A robot's carriage runs on two bought rails in a shallow table frame. The part wanted here carries the rails and ties the track together. Measure x from the left end plate and y from the track's centre line.

- Rails at y ±113, 20 mm wide, each with seven M5 screws from x 35 at 60 mm steps. They need 7 mm of thread.
- Cross bars below at x 60 and 390, 60 mm wide, with M6 threads at y ±80 and ±132. They are welded into the frame.
- End plates at x 0 and 434: M5 screws at y ±35 and ±132, 5 mm pins at y ±85.
- Side walls at y ±158, with M4 screws at x 37.5, 222.5 and 407.5.
- End switches at x 104 and 323, y 55, each on two M3 screws, 4 mm to either side along y. Their leads must get underneath.
- The rails' seats lie 10 mm above the bars.

A crash tips the carriage with 265 N m. The rails must lie in one plane. Make 40 a year.

Both rails sit on one piece, so a single flat face sets their height. I start from precision-milled 6061 plate, which is flat already, and mill it on a vacuum table, since clamps at the edges would bow a plate 434 x 316 mm and only 10 mm thick. The holes are drilled in a jig, and the bed is anodised.

The full 10 mm is used. It gives the rail screws their 7 mm of thread, and leaves enough edge for the screws and dowels of end plates and walls. Across the rails a crash becomes 265 / 0.226 = 1.2 kN on each. The bed spans 270 mm between the bars, and the steel rails, screwed down every 60 mm, stiffen it there.

Eight M6 screws hold it to the bars, with heads sunk 6 mm. Welded bars are not flat, and the screws would bend the bed to them and take the rails out of their plane. So, once the frame is bolted down, the bed is laid on the bars loose, and wherever a 0.05 mm feeler enters beside a screw, the gap is shimmed before the screws are tightened. A slot 44 x 18 mm near the middle takes the switch leads below.

The part in build123d (millimetres):

```python
"""Track bed. Here x = 0 lies 190 mm from the left end plate, and z = 0 is the underside of the bars."""

import math
from build123d import *

PRESS = 0.02
PITCH = {2.5: 0.45, 3: 0.5, 4: 0.7, 5: 0.8, 6: 1, 12: 1}
CLEAR = {2.5: 2.9, 3: 3.4, 4: 4.5, 5: 5.5, 6: 6.6, 8: 9}
COUNTERBORE = {3: 6, 4: 8, 5: 9.5, 6: 11}
BAR_T = 6
BAR_X = (-130, 200)
TRACK_X = (-190, 244)  # between the end plates
TRAVEL = (-127, 78)  # from buffer to buffer
BED_W, BED_T = 316, 10
BED_TOP = BAR_T + BED_T
BED_SCREW_Y = (-132, -80, 80, 132)
END_SCREW_Y, END_DOWEL_Y = (-132, -35, 35, 132), (-85, 85)
RAIL_Y = 113
RAIL_STEP = 60
RAIL_X = 25
CARRIAGE_X = 48
BRIDGE_T = 30
SWITCH_Y = 55
SWITCH_W = 8
SWITCH_AHEAD = 12
WALL_X = (-195, 260)
WALL_SCREW_X = (-185, 0, 185)
UP, DOWN = (Align.CENTER, Align.CENTER, Align.MIN), (Align.CENTER, Align.CENTER, Align.MAX)


def facing(point, way):
    """A place on a face; its z points out of the metal."""
    return Plane(origin=point, z_dir=way).location


def on_top(z, *points):
    return [Pos(x, y, z) for x, y in points]


def drilled(places, d, depth):
    with Locations(*places):
        Cylinder(d / 2, depth, align=DOWN, mode=Mode.SUBTRACT)


def tapped(places, size, engaged):
    """Blind threads for screws that go in so far."""
    thread = math.ceil(2 * (engaged + 1.5 * PITCH[size])) / 2
    drilled(places, size, thread)
    drilled(places, size - PITCH[size], thread + 2 * PITCH[size])


def counterbored(places, size, depth, head):
    drilled(places, CLEAR[size], depth)
    drilled(places, COUNTERBORE[size], head)


def reamed(places, d, depth):
    """Blind holes for dowels."""
    drilled(places, d, depth)
    drilled(places, round(d) - 0.2, depth + 1)


def moved_to(at, points):
    return [(at[0] + x, at[1] + y) for x, y in points]


RAIL_HOLES = [((k - 3) * RAIL_STEP, 0) for k in range(7)]
BED_SCREWS = [(x, y) for x in BAR_X for y in BED_SCREW_Y]
SWITCH_X = [CARRIAGE_X + end + math.copysign(1, end) * ((BRIDGE_T + SWITCH_W) / 2 - SWITCH_AHEAD) for end in TRAVEL]
SWITCH_HOLES = [(0, -4), (0, 4)]
SWITCH_SLOT = (RAIL_X, SWITCH_Y + 12)


def on_side(x, way, *points):
    """Places on a face across the track, from points (y, z)."""
    return [facing((x, y, z), (way, 0, 0)) for y, z in points]


def wall_screws(side, y):
    return [facing((sum(WALL_X) / 2 + x, side * y, BAR_T + BED_T / 2), (0, side, 0)) for x in WALL_SCREW_X]


edge = BAR_T + BED_T / 2
with BuildPart() as bed:
    with Locations((sum(TRACK_X) / 2, 0, BAR_T)):
        Box(TRACK_X[1] - TRACK_X[0], BED_W, BED_T, align=UP)
    with BuildSketch(Plane.XY.offset(BED_TOP)):  # for the switches' leads
        with Locations(SWITCH_SLOT):
            SlotOverall(44, 18, rotation=90)
    extrude(amount=-BED_T, mode=Mode.SUBTRACT)
    counterbored(on_top(BED_TOP, *BED_SCREWS), 6, BED_T, 6)
    for side in (-1, 1):
        drilled(on_top(BED_TOP, *moved_to((RAIL_X, side * RAIL_Y), RAIL_HOLES)), 5, BED_T)
        tapped(wall_screws(side, BED_W / 2), 4, 6)
    for x, switch, way in zip(TRACK_X, SWITCH_X, (-1, 1)):
        drilled(on_top(BED_TOP, *moved_to((switch, SWITCH_Y), SWITCH_HOLES)), 3, BED_T)
        tapped(on_side(x, way, *[(y, edge) for y in END_SCREW_Y]), 5, 10)
        reamed(on_side(x, way, *[(y, edge) for y in END_DOWEL_Y]), 5 - PRESS, 8)

result = bed.part
```
